We need a folding propeller blade for a large drone: 600 a year, all for rotors that turn clockwise seen from above. Two make a propeller of 711 mm diameter.

Each blade turns on an 8 mm post, 22 mm from the rotor's axis, between two washers of 16 mm diameter that leave 8 mm for it. Two disc springs press the washers on it, and give way by up to 0.4 mm if it is thicker. It must swing more than 100° either way for packing, and spin alone must straighten it. Top speed is 4,250 rpm, where the pair lifts 76 N. Some rotors hang under their arms. The same blade must fit those too, still lifting upwards, so it goes on its post either way round.

Blades hit branches and van doors, and customers pay for spares, so they should be cheap and alike in weight. Rain and sun are normal.

At 600 a year, cheap and alike in weight, the blade is injection-moulded in PA6 with 30 % glass, in a UV-stabilised grade, as plain PA6 turns brittle in the sun. The gate is at the root, on a small flat, so the fibres lie along the pull.

I estimate 48 g, centred 143 mm from the rotor's axis. At 4,250 rpm it pulls 0.048 × 445² × 0.143 = 1,360 N. The root is a disc of 24 mm diameter and 8 mm thick with an 8.2 mm hole. Shallow flutes core out both faces and keep the sections thin for moulding. They leave 107 mm² beside the hole, so the mean stress is 13 MPa. The disc is the same height above and below its mid-plane, so it fits a standing or a hanging hub.

From the post to the tip it measures 333.5 mm. The chord shrinks from 54 mm near the root to 17 at the tip, and the twist from 15° to 6°, as the speed rises outwards. The tip stands about 11 mm higher than the root.

The model, in build123d:

```python
"""Clockwise blade. The origin is on the post's axis, half-way up the root; x runs out to the tip and z points up."""

from functools import cache
from build123d import *

PIVOT_R = 22
PIVOT_D = 8
ROOT_D = 24
ROOT_T = 8
ROOT_EDGE = 0.5
PROP_D = 711  # 28 inch; the pitch at three quarters of the radius is 10.8 inch
BLADE = [(2, 11, 0, -11, 0, 6.8, 5, 5), (14, 12, 0.3, -13, -0.3, 6.6, 4, 4), (42, 14, 4, -38, -10, 4.5, 1.6, 1.2), (100, 13, 6, -33, -6, 4.4, 1.2, 0.9),
         (180, 11.5, 8, -25, 0.5, 3.5, 1.1, 0.9), (260, 9.5, 10, -17, 6, 2.6, 1, 0.9), (PROP_D / 2 - PIVOT_R, 7, 12, -10, 10.2, 1.8, 1, 0.9)]
FLUTE_W, FLUTE_Y, FLUTE_X, BLADE_WEB = 1.8, (2.7, 8.1), (6, 38), 2.6  # shallow flutes along the pull core out both faces of the root


def aerofoil(hand, x, front_y, front_z, back_y, back_z, thick, front_land, back_land):
    """A section of a blade: a full back and a nearly flat face, between two narrow lands."""
    shape = [(0, 0), (0.06, 0.5), (0.3, 1), (0.65, 0.68), (1, 0)]
    belly = thick - (front_land + back_land) / 2
    share = 0.5 if front_land == back_land else 0.85
    skins = [[Vector(x, hand * (front_y + (back_y - front_y) * t),
                     front_z + (back_z - front_z) * t + up * ((front_land + (back_land - front_land) * t) / 2 + part * belly * f))
              for t, f in shape] for up, part in ((1, share), (-1, 1 - share))]
    top, bottom = (Edge.make_spline(points, parameters=[t ** 0.6 for t, _ in shape]) for points in skins)
    return Face(Wire([top, Edge.make_line(skins[0][-1], skins[1][-1]), bottom, Edge.make_line(skins[1][0], skins[0][0])]))


def root_flutes(hand):
    """Two start behind the pivot hole and one runs round it like a hairpin, so the ribs between them carry the blade's pull unbroken."""
    (near, far), (start, end) = FLUTE_Y, FLUTE_X
    with BuildPart() as flutes:
        with BuildSketch():
            with BuildLine() as hairpin:
                Line((end - FLUTE_W / 2, far), (0, far))
                ThreePointArc((0, far), (-far, 0), (0, -far))
                Line((0, -far), (end - FLUTE_W / 2, -far))
            SlotArc(hairpin.wire(), FLUTE_W)
            with Locations(((start + end) / 2, 0)), GridLocations(0, 2 * near, 1, 2):
                SlotOverall(end - start, FLUTE_W)
        extrude(amount=ROOT_T, both=True)
        loft([Face(Wire.make_polygon([(x, hand * y, z + up * BLADE_WEB / 2) for y, z, up in ((y0, z0, 1), (y1, z1, 1), (y1, z1, -1), (y0, z0, -1))]))
              for x, y0, z0, y1, z1, *_ in [(-ROOT_D, *BLADE[0][1:]), *BLADE[:3]]], ruled=True, mode=Mode.SUBTRACT)
    return flutes.part


@cache
def blade(hand):
    with BuildPart() as piece:
        Cylinder(ROOT_D / 2, ROOT_T, rotation=(0, 0, 180))
        fillet(piece.edges().filter_by(GeomType.CIRCLE), ROOT_EDGE)
        split(bisect_by=Plane.YZ.offset(0.2 - ROOT_D / 2))  # a land for the gate
        loft([aerofoil(hand, *row) for row in BLADE], ruled=True)
        Hole(PIVOT_D / 2 + 0.1)
        add(root_flutes(hand), mode=Mode.SUBTRACT)
    return piece.part


result = blade(-1)
```
